Along each long side of a pallet shuttle, the space between lift and skirt is open from above and needs a lid against dirt and dropped film; 600 are needed a year. Measure y from the vehicle's centre line and z from the rail top. The lid rests at z 122 on a skirt flange that begins at y 435 and runs outward, and on two wheel blocks between y 395 and 435. The frame plate that can hold it is centred under the flange at y 441. Inboard, a lifting strip moves up and down with its edge at y 380; its top is at z 131 when down, and pallets pass above that. The body is 1,100 mm long. Fitters take the lid off to reach lifting threads in the blocks.

A flat strip is enough, because flange and wheel blocks already support it at one height. I use 3 mm DC01, laser-cut and painted. It lies at z 122 to 125 and so stays 6 mm below the top of the lowered lifting strip, clear of any pallet.

It reaches from y 388 to 449. The inner edge keeps 8 mm from the moving strip, and the outer edge overlaps the flange by 14 mm. At 1,066 long it stops short of the body's ends.

Four countersunk M4 screws at y 441 go through the flange into the frame plate, at x ±150 and ±490. Their sinks are 2.2 deep, which 3 mm sheet can hold, and the heads finish flush. Four screws are also all that a fitter has to undo. The strip is symmetrical end to end, so the same piece, turned round, fits the other side.

CAD program (build123d, mm):

```python
"""Edge cover. Y runs from the vehicle's centre line; Z = 0 is the lid's underside, 122 above the rail top."""

from collections import namedtuple
from itertools import groupby
from build123d import *

DOWN = (0, 0, -1)
PITCH = {3: 0.5, 4: 0.7, 5: 0.8, 6: 1, 8: 1.25, 10: 1.5, 12: 1.75, 16: 2}
CLEARANCE = {3: 3.4, 4: 4.5, 5: 5.5, 6: 6.6, 8: 9, 10: 11, 16: 17.5}
COUNTERSINK = {4: 8.96, 6: 13.44, 8: 17.92, 10: 22.4, 16: 33.6}
DRILL_POINT = 0.3
DECK_THICK = 3
DECK_X = 533
EDGE_COVER_Y = (388, 449)
SIDE_Y, SIDE_THICK = 435, 12
SIDE_MID = SIDE_Y + SIDE_THICK / 2
EDGE_SCREWS_X = (-490, -150, 150, 490)
Drilling = namedtuple("Drilling", "kind size at way depth pitch", defaults=(None,))
STANDING = (Align.CENTER, Align.CENTER, Align.MIN)
CUT = Mode.SUBTRACT


def tap_drill(hole):
    """Core diameter, and the depth to which it is drilled."""
    if hole.kind == "dowel":
        return hole.size - 0.3, hole.depth + 0.5
    pitch = hole.pitch or PITCH[hole.size]
    return round((hole.size - pitch) * 10 + 0.01) / 10, hole.depth + (3 * pitch if hole.kind == "tap" else 0)


def window(x0, x1, y0, y1, radius=0, mode=CUT):
    with Locations(((x0 + x1) / 2, (y0 + y1) / 2)):
        size = abs(x1 - x0), abs(y1 - y0)
        RectangleRounded(*size, radius, mode=mode) if radius else Rectangle(*size, mode=mode)


def drill(holes):
    for _, same in groupby(holes, key=lambda h: (h.kind, h.size, h.depth)):
        same = list(same)
        kind, size, depth = same[0].kind, same[0].size, same[0].depth
        mouths = [Plane(h.at, z_dir=h.way) for h in same]
        d = CLEARANCE[size] if kind in ("clear", "sunk") else size
        with Locations(*mouths):
            Cylinder(d / 2, depth, align=STANDING, mode=CUT)
            if kind == "sunk":
                Cone(COUNTERSINK[size] / 2, d / 2, (COUNTERSINK[size] - d) / 2, align=STANDING, mode=CUT)
        if kind in ("tap", "dowel"):
            core, deep = tap_drill(same[0])
            with Locations(*mouths):
                Cylinder(core / 2, deep, align=STANDING, mode=CUT)
            with Locations(*[m.offset(deep) for m in mouths]):
                Cone(core / 2, 0, DRILL_POINT * core, align=STANDING, mode=CUT)


EDGE_COVER_HOLES = [Drilling("sunk", 4, (x, SIDE_MID, DECK_THICK), DOWN, DECK_THICK) for x in EDGE_SCREWS_X]


def edge_cover_outline():
    with BuildSketch() as outline:
        window(-DECK_X, DECK_X, *EDGE_COVER_Y, 3, Mode.ADD)
    return outline.sketch


with BuildPart() as cover:
    extrude(edge_cover_outline(), DECK_THICK)
    drill(EDGE_COVER_HOLES)

result = cover.part
```
